Two bevel gears in each robot wrist have to be set to 0.02 mm of backlash. The fitter does this by measuring a gap and filling it, and your part is the filler.

The gear is bolted against a flat steel face, 64 mm across, with a spigot of 30 mm standing in its middle. Ten M5 screws on a 52 mm circle pass through the gap. Depending on the castings it measures between 0.5 and 1.5 mm, usually about 1, and it must be filled to within 0.01 mm. The joint passes 110 N m by friction, reversing, for the life of the robot, and must not settle. Gear oil all round. With two in each wrist we need 800 a year.

The gap differs in every wrist, so I make one blank and grind it to the measured size, instead of stocking a ladder of thicknesses or stacking foils, which would be springy. The finished shim is nominally 1 mm thick, the usual gap; the strip has to start a little over 1.5 mm, so that it fills the widest gap too.

An error of 0.01 mm in thickness changes the backlash by about 0.007 mm, so the limit of 0.01 keeps the mesh near its 0.02.

The ring supports the whole joint: 63 mm outside, half a millimetre inside the face's edge, and 30.5 mm inside, free of the spigot. Ten 5.5 mm holes let the screws through and leave 2.75 mm to the rim. A narrow ring inside the screws would let the gear bend as they are tightened.

Hard spring steel doesn't creep or bruise under the screws, and it grinds cleanly. Laser cutting suits the hard strip and makes outline and holes together, with no die to pay for.

CAD program (build123d, mm):

```python
"""Crown shim."""

import math
from collections import namedtuple
from build123d import *

X, Y, Z = Vector(1, 0, 0), Vector(0, 1, 0), Vector(0, 0, 1)
PITCH = {3: 0.5, 4: 0.7, 5: 0.8, 6: 1, 8: 1.25, 10: 1.5, 12: 1.75, 16: 2, 20: 2.5}  # ISO 261, coarse
CLEARANCE = {3: 3.4, 4: 4.5, 5: 5.5, 6: 6.6, 8: 9, 10: 11, 12: 13.5, 16: 17.5}  # ISO 273, medium
COUNTERBORE = {4: 8, 5: 10, 6: 11, 8: 15, 10: 18, 12: 20, 16: 36}
SUNK_HEAD = 2.24  # ISO 10642, times the thread
CAP = "ISO4762"
SUNK = "ISO10642"
DRILL_POINT = 140
LEAD_IN = 0.5
RING_LEAD, RING_LEAD_ANGLE = 1.5, 20  # ISO 3601-2: the cone by which an O-ring enters its bore
RING_FLARE = RING_LEAD * math.tan(math.radians(RING_LEAD_ANGLE))
SHIM_T = 1  # each shim is ground to its measured stack, from 0.5 to 1.5 and within 0.01
Holes = namedtuple("Holes", "at out d depth kind through", defaults=("drill", False))  # drill, tap, ream, flat or sink
Seat = namedtuple("Seat", "at out d depth cored fit sealed", defaults=(0, False, False))  # a bore, opened from the cored diameter; sealed: an O-ring enters it
Pad = namedtuple("Pad", "at out d high inner", defaults=(0,))  # a round face, cleared to that height
Flat = namedtuple("Flat", "at out along length width high")  # an open face
Pocket = namedtuple("Pocket", "at out along circles depth")  # its outline runs round the circles
BackSeat = namedtuple("BackSeat", "at out d width lead flare")  # a seat behind a narrower bore; at: its open end, which has a lead-in; out: toward its shoulder
Lead = namedtuple("Lead", "at out d sealed", defaults=(False,))  # the lead-in of a bore that is cut from its other end
Groove = namedtuple("Groove", "at out d")  # in a face, for an O-ring of that mean diameter


def circle_of(centre, across, up, d, angles):
    """Points on a bolt circle; angles count from across toward up."""
    return [Vector(centre) + (across * math.cos(math.radians(a)) + up * math.sin(math.radians(a))) * d / 2 for a in angles]


def spaced(count, first=0.0):
    return [first + 360 * k / count for k in range(count)]


def tap_drill(d):
    return round(d - PITCH[d] + 0.01, 1)


def point(frame, *p):
    return (frame * Pos(*p)).position


def way(frame, *v):
    return point(frame, *v) - frame.position


def stand(at, z, x=None):
    """The place of a piece whose own z points along z."""
    return Plane(at, x_dir=x, z_dir=z).location


class Bolts(namedtuple("Bolts", "at out d length grip head", defaults=(CAP,))):
    """A set of screws. at: where they enter the tapped face; grip: from there to under the heads."""

    def clear(self, sunk=0.0):
        """Clearance holes, counterbored from that far above the heads' seat."""
        seats = [Vector(p) + self.out * self.grip for p in self.at]
        holes = [Holes(seats, self.out, CLEARANCE[self.d], self.grip, "drill", True)]
        if self.head == SUNK:
            return holes + [Holes(seats, self.out, SUNK_HEAD * self.d, SUNK_HEAD * self.d / 2, "sink")]
        return [Holes([p + self.out * sunk for p in seats], self.out, COUNTERBORE[self.d], sunk, "flat")] * bool(sunk) + holes

    def tapped(self, through=0.0):
        return [Holes(self.at, self.out, self.d, through or math.ceil(self.length - self.grip + 1.5 * PITCH[self.d]), "tap", bool(through))]

    def moved(self, frame):
        return self._replace(at=[point(frame, p) for p in self.at], out=way(frame, self.out))

    def places(self):
        return [stand(Vector(p) + self.out * self.grip, self.out) for p in self.at]


def tangents(circles):
    """The straight stretches of an outline that runs anticlockwise round circles."""
    lines = []
    for (x0, y0, r0), (x1, y1, r1) in zip(circles, circles[1:] + circles[:1]):
        angle = math.atan2(y1 - y0, x1 - x0) - math.acos((r0 - r1) / math.hypot(x1 - x0, y1 - y0))
        normal = Vector(math.cos(angle), math.sin(angle))
        lines.append((Vector(x0, y0) + normal * r0, Vector(x1, y1) + normal * r1))
    return lines


UPRIGHT = Location()
CORD_DEPTH = 1.2
CORD_WIDTH = 2
CROWN_SEAT = 51
CROWN_BACK = 57.4
CROWN_BORE = 30
TRUNNION_D = 64
CROWN_FACE = CROWN_SEAT - SHIM_T  # the face that the shim lies on; a shim under each of the two gears sets its backlash
CROWN_BOLTS = Bolts(circle_of((0, 0, CROWN_FACE), X, Y, 52, spaced(10)), Z, 5, 12, CROWN_BACK - CROWN_FACE, SUNK)


def outline(circles, plane=Plane.XY):
    """A sketch that runs round circles (x, y, radius)."""
    with BuildSketch(plane) as sketch:
        if len(circles) == 1:
            with Locations(circles[0][:2]):
                Circle(circles[0][2])
        else:
            lines = tangents(circles)
            with BuildLine():
                for (a, b), (c, _) in zip(lines, lines[1:] + lines[:1]):
                    Line(a, b)
                    TangentArc(b, c, tangent=b - a)
            make_face()
    return sketch.sketch


def polygon(corners, plane=Plane.XY):
    with BuildSketch(plane) as sketch:
        with BuildLine():
            Polyline(*[c[:2] for c in corners], close=True)
        make_face()
        for x, y, radius in (c for c in corners if len(c) > 2 and c[2]):
            fillet(sketch.vertices().sort_by_distance((x, y, 0))[0], radius)
    return sketch.sketch


def spun(corners, place=UPRIGHT, angle=360):
    """A solid of revolution through corners (radius, z, fillet)."""
    return place * Solid.revolve(polygon(corners, Plane.XZ).face(), angle, Axis.Z)


def drilled(holes):
    """The drill that goes first, and the depth of its full diameter."""
    if holes.kind == "tap":
        return tap_drill(holes.d), holes.depth + 2 * PITCH[holes.d]
    return (holes.d - 0.2, holes.depth + 1) if holes.kind == "ream" else (holes.d, holes.depth)


def hole_section(holes):
    """Half a hole, as (radius, z) under its mouth."""
    r, (drill, deep) = holes.d / 2, drilled(holes)
    if holes.kind == "sink":
        return [(0, 0), (r, 0), (0, -r)]
    mouth = [(0, 0), (r, 0), (r, -holes.depth)]
    if holes.through or holes.kind == "flat":
        return mouth + [(0, -holes.depth)]
    pilot = [(drill / 2, -holes.depth), (drill / 2, -deep)] if drill < holes.d else []
    return mouth + pilot + [(0, -deep - drill / 2 / math.tan(math.radians(DRILL_POINT / 2)))]


def cutters(feature):
    """What a feature takes away."""
    if isinstance(feature, Holes):
        hole = spun(hole_section(feature))
        return [stand(p, feature.out) * hole for p in feature.at]
    plane = Plane(feature.at, x_dir=getattr(feature, "along", None), z_dir=feature.out)
    if isinstance(feature, (Seat, Lead)):
        r, (flare, lead) = feature.d / 2, (RING_FLARE, RING_LEAD) if feature.sealed else (LEAD_IN * 0.6,) * 2
        mouth = [(r + flare, 0), (r, -lead)] if getattr(feature, "fit", True) else [(r, 0)]
        floor = [(r, -feature.depth), (0, -feature.depth)] if isinstance(feature, Seat) else [(0, -lead)]
        return [spun([(0, 0), *mouth, *floor], plane.location)]
    if isinstance(feature, BackSeat):
        r = feature.d / 2
        return [spun([(0, 0), (r + feature.flare, 0), (r, feature.lead), (r, feature.width), (0, feature.width)], plane.location)]
    if isinstance(feature, Groove):
        return [plane * ring(feature.d - CORD_WIDTH, feature.d + CORD_WIDTH, -CORD_DEPTH, 0)]
    if isinstance(feature, Pocket):
        return [Solid.extrude(outline(feature.circles, plane).face(), -feature.out * feature.depth)]
    if isinstance(feature, Flat):
        return [plane * Pos(-feature.length / 2, -feature.width / 2) * Solid.make_box(feature.length, feature.width, feature.high)]
    return [Solid.make_cylinder(feature.d / 2, feature.high if isinstance(feature, Pad) else feature.width, plane)]


def machine(*lists):
    """Cuts faces, seats and holes from the piece that is being built."""
    for features in lists:
        add([solid for feature in features for solid in cutters(feature)], mode=Mode.SUBTRACT)


Blank = namedtuple("Blank", "circles holes thickness")


def pierced(bolts, u="X", v="Y"):
    return [(getattr(Vector(p), u), getattr(Vector(p), v), CLEARANCE[bolts.d]) for p in bolts.at]


CROWN_SHIM = Blank([(0, 0, TRUNNION_D / 2 - 0.5)], [(0, 0, CROWN_BORE + 0.5), *pierced(CROWN_BOLTS)], SHIM_T)


def plate(blank, *cuts):
    with BuildPart() as part:
        with BuildSketch():
            add(outline(blank.circles))
            for x, y, d in blank.holes:
                with Locations((x, y)):
                    Circle(d / 2, mode=Mode.SUBTRACT)
        extrude(amount=blank.thickness)
        machine(*cuts)
    return part.part


def ring(bore, outside, start, end):
    return spun([(bore / 2, start), (outside / 2, start), (outside / 2, end), (bore / 2, end)])


result = plate(CROWN_SHIM)
```
